We need the base of a dividing head, for a milling table among chips and coolant. It holds a swivelling body from 10 degrees nose down to vertical, against 121 Nm. Measure from the tilt axis, 100 ±0.05 mm above the sole. The body is a drum, 66 mm in radius and 92 mm wide, its flat front 31 mm ahead. Its dovetail rib reaches 73 mm radius, with 60 degree flanks 65.5 mm apart at 69 mm. Two 25 mm wedges, centred at 81 mm radius, are drawn onto the near flank by M10 cross bolts, 7.5 kN each. A hub turning against the body's near side overlaps the base. The spindle carries a 140 mm flange, 65 to 77 mm ahead of the tilt axis when the body is level. The table has 14 mm T-slots and M12 bolts; two 13 mm keys take M5 screws. Add a nameplate on four 1.6 mm pins and an M4-screwed tilt index, read 5.5 mm above its foot. Stay within 180 x 110 mm. 1,500 a year.

The base must grip a drum at any angle against 121 Nm and set its axis within 0.05 mm. It is cast in grey iron in sand, which also forms the bay that gives access to the rear table nut.

The cradle, 66.02 mm in radius, and the dovetail are turned in one holding, then serve as the datum for grinding the sole. The far flank fits the rib and locates the body sideways. All the play, 0.3 mm, is at the near flank, where the wedges pull. The groove's floor lies 1.5 mm beyond the rib, so the drum rests on the cradle.

The base is 160 x 91 mm. At that width the body stands 0.5 mm proud on each side, which lets the hub turn clear. The shoulder is 5.5 mm below the axis, so the index reads level with it. Both table slots are 15 mm wide and open at the ends, with 18 mm of iron under the rear nut and 15 mm under the front one. At 10 degrees nose down the spindle's flange passes 0.2 mm above the foot and reaches back to 52 mm ahead of the axis. A table nut and its washer stand 13 mm high, so a front nut in the middle of the toe would strike it. The front slot therefore runs back until its bolt stands about 39 mm ahead of the axis, where the nut clears the flange by at least 1 mm. A pocket, 3 mm deep in the foot and cut on into the front wall, makes room for the nut. Its front edge keeps the washer, and so the nut, from sliding forward. The bolt may stand 6 mm above the nut before it meets the drum's rib. The front key sits 19 mm ahead of the axis, clear of the slot.

The model, in CadQuery:

```python
"""Base. The origin is on the sole, 100 mm below the tilt axis; +X points ahead and -Y to the near side."""

import math
import cadquery as cq

PITCH = {4: 0.7, 5: 0.8, 6: 1, 8: 1.25, 10: 1.5, 20: 1.5, 25: 1.5, 30: 1.5}
CLEAR = {4: 4.5, 5: 5.5, 6: 6.6, 10: 11}
SNUG = 0.02
BREAK = 0.3
HEIGHT, WIDTH, BACK, TOE, FOOT, SHOULDER, FOOT_FILLET = 100, 91, -92, 68, 18, 94.5, 0.8
SLOT_W, SLOT_L = 15, 23  # for M12 table bolts
TOE_SLOT_L = 35.5  # brings the front nut behind the flange at 10 degrees nose down
TOE_SEAT_X, TOE_SEAT_W, TOE_SEAT_Z = 36.5, 25, 15  # the front nut's pocket; its front edge keeps the washer back
BAY_W, BAY_END, BAY_FLOOR, BAY_LEDGE, BAY_DRAFT = 44, -56, 20, 45, 2  # cast bay over the rear slot
NUT_SEAT_W, NUT_SEAT_L, NUT_SEAT_H = 41, 28, 16
TENON_W = 13
TENON_WAY = 3.5
TENON_X = (-50, 19)
TENON_TAP = 9.5
LABEL_AT = (-56, 16.5)
LABEL_PINS = (57, 24)
LABEL_HOLE = (1.6, 4.5)
INDEX_SCREW = (8, 10.5)
INDEX_TAP = 10
DRUM_R = 66
RIB_R = 73
RIB_EDGE = 0.5
RIB_ROOT = 31
FLANK = 60
FRONT = 31
CRADLE_R, GROOVE_R, LIP_R, FLANK_PLAY = DRUM_R + SNUG, 74.5, 69, 0.3  # the far flank locates the body; the play is at the near one
CLAMP_R, CLAMP_ANGLES, WEDGE_D, WEDGE_MOUTH, WEDGE_SUNK, WEDGE_L = 81, (206, 278), 25, 29, 1.5, 22
WEDGE_ROOM = 1
BOLT_SEAT = (21, 3)


def polar(radius, angle):
    return radius * math.cos(math.radians(angle)), radius * math.sin(math.radians(angle))


def tan(angle):
    return math.tan(math.radians(angle))


def flank(radius):
    """Half the width of the dovetail at this radius."""
    return RIB_ROOT + (radius - DRUM_R) / tan(FLANK)


def tap(body, seat, points, d, depth):
    body = body.copyWorkplane(seat).pushPoints(points).hole(d, depth)
    return body.copyWorkplane(seat).pushPoints(points).hole(d - PITCH[d], depth + 2 * PITCH[d])


def span(edge, axis):
    box = edge.BoundingBox()
    return {"X": (box.xmin, box.xmax), "Y": (box.ymin, box.ymax), "Z": (box.zmin, box.zmax)}[axis]


def lying(edges, axis, *stations):
    """The edges that lie square to the axis, at these stations along it."""
    return [edge for at in stations for edge in edges if all(abs(end - at) < SNUG for end in span(edge, axis))]


CLAMPS = [(x, HEIGHT + z) for x, z in (polar(CLAMP_R, a) for a in CLAMP_ANGLES)]
RIB_SIDE = flank(RIB_R - RIB_EDGE)
GROOVE = [(CRADLE_R, WIDTH / 2), (CRADLE_R, RIB_SIDE + 1), (LIP_R, flank(LIP_R)), (GROOVE_R, flank(GROOVE_R))]
CRADLE = [(r, -y - FLANK_PLAY) for r, y in GROOVE] + GROOVE[::-1]  # (radius, y)


def make_bay():
    bay = (
        cq.Workplane("XY", origin=(BACK, 0, BAY_FLOOR))
        .placeSketch(cq.Sketch().rect(2 * (BAY_END - BACK), BAY_W).vertices().fillet(8))
        .extrude(HEIGHT, taper=-BAY_DRAFT)
        .edges("<Z")
        .fillet(3)
    )
    ledge = (
        cq.Workplane("XY", origin=(BACK / 2, 0, BAY_LEDGE))
        .rect(-BACK, BAY_W + 2 * (BAY_LEDGE - BAY_FLOOR) * tan(BAY_DRAFT))
        .extrude(HEIGHT, taper=-BAY_DRAFT)
    )
    return bay.union(ledge)


side = (
    cq.Sketch()
    .polygon([(BACK, 0), (TOE, 0), (TOE, FOOT), (FRONT, FOOT), (FRONT, SHOULDER), (BACK, SHOULDER), (BACK, 0)])
    .vertices(cq.selectors.NearestToPointSelector((FRONT, FOOT, 0)))
    .fillet(FOOT_FILLET)
)
base = cq.Workplane("XZ").placeSketch(side).extrude(-WIDTH / 2, both=True)
cradle = (
    cq.Workplane("XY", origin=(0, 0, HEIGHT))
    .polyline([(0, -WIDTH), *CRADLE, (0, WIDTH)])
    .close()
    .revolve(360, (0, 0, 0), (0, 1, 0))
)
nut_seat = (
    cq.Workplane("YZ", origin=(BACK, 0, FOOT + NUT_SEAT_H / 2))
    .slot2D(NUT_SEAT_W, NUT_SEAT_H)
    .extrude(NUT_SEAT_L)
)
rear_slot, toe_slot = (
    cq.Workplane("XY", origin=(x, 0, 0)).slot2D(2 * length, SLOT_W).extrude(BAY_FLOOR + 1)
    for x, length in [(BACK, SLOT_L), (TOE, TOE_SLOT_L)]
)
toe_seat = (
    cq.Workplane("XY", origin=(TOE_SEAT_X, 0, TOE_SEAT_Z))
    .slot2D(NUT_SEAT_W, TOE_SEAT_W, 90)
    .extrude(HEIGHT)
)
tenon_way = cq.Workplane("XY").box(-2 * BACK, TENON_W, TENON_WAY, centered=(True, True, False))
base = base.cut(cradle).cut(make_bay()).cut(nut_seat).cut(rear_slot).cut(toe_slot).cut(tenon_way)

edges = base.edges().vals()
outer = lying(edges, "X", BACK, TOE) + lying(edges, "Y", -WIDTH / 2, WIDTH / 2) + lying(edges, "Z", 0, SHOULDER)
slots = [edge for edge in lying(edges, "Z", FOOT) if max(abs(y) for y in span(edge, "Y")) < SLOT_W / 2 + SNUG]
mouth = [edge for edge in lying(edges, "X", FRONT) if edge.Center().z > FOOT + 2 * FOOT_FILLET]
base = base.newObject(outer + slots + mouth).chamfer(BREAK).cut(toe_seat)

base = tap(base, cq.Workplane("YX", origin=(0, 0, TENON_WAY)), [(0, x) for x in TENON_X], 5, TENON_TAP)

near = cq.Workplane("XZ", origin=(0, -WIDTH / 2, 0))
base = base.copyWorkplane(near).pushPoints(CLAMPS).hole(CLEAR[10])
base = (
    base.copyWorkplane(near)
    .pushPoints(CLAMPS)
    .cskHole(WEDGE_D, WEDGE_MOUTH, 90, WEDGE_SUNK + WEDGE_L + WEDGE_ROOM)
)

far = cq.Workplane("ZX", origin=(0, WIDTH / 2, 0))
base = (
    base.copyWorkplane(far)
    .pushPoints([(z, x) for x, z in CLAMPS])
    .hole(*BOLT_SEAT)
    .faces(">Y")
    .edges("%CIRCLE")
    .filter(lambda edge: abs(edge.radius() - BOLT_SEAT[0] / 2) < SNUG)
    .chamfer(BREAK)
)

label = cq.Workplane("XZ", origin=(LABEL_AT[0], -WIDTH / 2, LABEL_AT[1]))
base = base.copyWorkplane(label).rarray(*LABEL_PINS, 2, 2).hole(*LABEL_HOLE)

shoulder = cq.Workplane("XY", origin=(0, 0, SHOULDER))
base = tap(base, shoulder, [(BACK + INDEX_SCREW[0], INDEX_SCREW[1] - WIDTH / 2)], 4, INDEX_TAP)

result = base
```
